The chain that drives a robot's track runs in a greased case on the outside of the machine. This piece closes the case's outer side, and is the first thing to touch a wall or a gatepost.

Datum: drive axis at (0, 0), centre of the case's far end at (201.4, 0). The second chain axis stands at (198.4, 0) with a new chain, and moves up to 6 mm outward as the chain wears. The case's side wall, 3 mm thick aluminium, is joined to this piece for good; its outside runs 58 mm from the line between (0, 0) and (201.4, 0). Four posts with M6 threads end level with the wall's edge, at (54, 0), (75, 23), (75, -23) and (120, 0). Inside, the nearest moving part is 3 mm below that level.

The machine's width allows 10 mm outside the wall's edge, screw heads included. It must come off for chain work, and stand stones, mud and hosing. 400 a year.

The cover follows the side wall's outline exactly: a plate 317 x 116 mm with round ends, so one weld along its edge joins the two into a tight lid. 5052 aluminium welds well and doesn't rust where a wall scrapes the paint. It is laser cut flat from 3 mm sheet, and powder coated after welding.

Knocks matter more than steady load, as moving parts lie only 3 mm behind. The wall stiffens the edge all round, and the four posts back the plate between the axes.

Four 6.6 mm holes take M6 screws, with enough play for the small shift that welding brings. The gap round each screw leads into the case, and a plain head doesn't keep a hose's water out of it, so a bonded seal for M6, 1 mm thick, goes under each head. With low button heads, 3.3 mm high, the whole stands 7.3 mm outside the wall's edge, inside the 10 allowed. Undoing four screws opens the case.

The model, in build123d:

```python
"""Chain guard."""

import math
from build123d import *

def step(start, length, angle):
    """The place that lies length away from start, angle degrees from +x."""
    return start[0] + length * math.cos(math.radians(angle)), start[1] + length * math.sin(math.radians(angle))


def heading(start, end):
    return math.degrees(math.atan2(end[1] - start[1], end[0] - start[0]))


CLEAR = {3: 3.4, 4: 4.5, 5: 5.5, 6: 6.6, 8: 9, 10: 11, 12: 13}  # clearance holes
CHAIN_PITCH = 15.875
CHAIN_TEETH = 17
CHAIN_LINKS = 42
ARM_L = (CHAIN_LINKS - CHAIN_TEETH) / 2 * CHAIN_PITCH
ARM_R = 58
THROW = 3
CUP_L = ARM_L + THROW  # centre of the case's far end; with a new chain the second chain axis stands THROW short of it
GUARD_T = 3
GUARD_SCREWS = [(54, 0), (75, 23), (75, -23), (120, 0)]  # x, y from the drive axis; the first stands clear of the chain wheel there


def runs(discs):
    """The straights that lead from each disc (x, y, r) to the next, anticlockwise, as (start, end, heading). A negative r is passed on its other side."""
    out = []
    for a, b in zip(discs, [*discs[1:], discs[0]]):
        way = heading(a, b) + math.degrees(math.asin((a[2] - b[2]) / math.dist(a[:2], b[:2])))
        out.append((step(a, a[2], way - 90), step(b, b[2], way - 90), way))
    return out


def wrap(*discs):
    """The outline that a taut band makes round the discs."""
    straights, edges = runs(discs), []
    for disc, (_, arrive, before), (leave, end, after) in zip(discs, [straights[-1], *straights], straights):
        turn = (after - before) % 360 if disc[2] > 0 else -((before - after) % 360)
        if disc[2]:
            edges.append(Edge.make_three_point_arc(arrive, step(disc, disc[2], before + turn / 2 - 90), leave))
        edges.append(Edge.make_line(leave, end))
    return Face(Wire(edges))


def arm_outline(radius):
    """The case's outline; X runs from the drive axis toward the second chain axis."""
    return wrap((0, 0, radius), (CUP_L, 0, radius))


with BuildPart() as guard:
    with BuildSketch():
        add(arm_outline(ARM_R))
        with Locations(*GUARD_SCREWS):
            Circle(CLEAR[6] / 2, mode=Mode.SUBTRACT)  # a bonded seal under each screw's head keeps water out
    extrude(amount=GUARD_T)

result = guard.part
```
